Thirty stiffeners under the deck of a 50 t cart, 1,200 a year, carry the 12 mm plate between cross webs that stand 525 apart, face to face. Each may take 17 kN, spread along its length. Cross stiffeners 12 thick and 150 deep butt against the middle of most of them, and the cross webs are 180 deep. Steel tubes of 48 for cables pass square through some bays, with their axes 63 below the deck and 200 to one side or the other of the middle. They are pushed through several plates in line before they are welded. Fillets run along the deck at both ends.

One shape should serve every bay, so the rib is symmetrical and has both tube holes whether or not a tube passes. It then cannot be fitted the wrong way round.

It is laser cut from 12 mm S355, 525 x 150, to match the cross stiffeners that meet it. With 17 kN spread over 525 the moment is 1.1 kN m, and the rib alone sees 25 MPa. The holes are near the ends, where shear counts: 8.5 kN on 12 x 96 is 7 MPa.

The holes are 54, which leaves 6 for threading a 48 tube through plates that never line up exactly. They sit 2.9 lower than the tube's axis, so the tube lies against the deck's side of each hole when it is welded. The upper corners are cut off by 20 to clear the fillets.

The model, in FreeCAD:

```python
"""Deck rib."""

import FreeCAD as App
import Part
from FreeCAD import Vector

DECK_TOP = 650
DECK_T = 12
UNDER = DECK_TOP - DECK_T
BAY = 540
WEB_T = 15
RIB_H = 150
RIB_T = 12
SNIPE = 20
CONDUIT_D = 48
CONDUIT_HOLE = 54
CONDUIT_DROP = (CONDUIT_HOLE - CONDUIT_D) / 2 - 0.1  # a tube is threaded loosely, and welded where it lies, at the deck's side of its holes
CONDUIT_Z = 575
CONDUIT_OFF = 200
SIDES = (-1, 1)


def grid(x, y):
    """The two or four points at plus and minus x and y."""
    return sorted({(a * x, b * y) for a in SIDES for b in SIDES})


def sniped(length, height):
    """A web that hangs from the deck, with its top corners cut to clear the fillets that it crosses."""
    x = length / 2
    points = [
        Vector(-x, -height, 0),
        Vector(x, -height, 0),
        Vector(x, -SNIPE, 0),
        Vector(x - SNIPE, 0, 0),
        Vector(-x + SNIPE, 0, 0),
        Vector(-x, -SNIPE, 0),
    ]
    return Part.Face(Part.makePolygon(points + points[:1]))


rib = sniped(BAY - WEB_T, RIB_H).extrude(Vector(0, 0, RIB_T))
rib.translate(Vector(0, 0, -RIB_T / 2))
for x, y in grid(CONDUIT_OFF, 0):
    base = Vector(x, y + CONDUIT_Z - CONDUIT_DROP - UNDER, -RIB_T)
    rib = rib.cut(Part.makeCylinder(CONDUIT_HOLE / 2, 2 * RIB_T, base))

result = rib
Part.show(result)
```
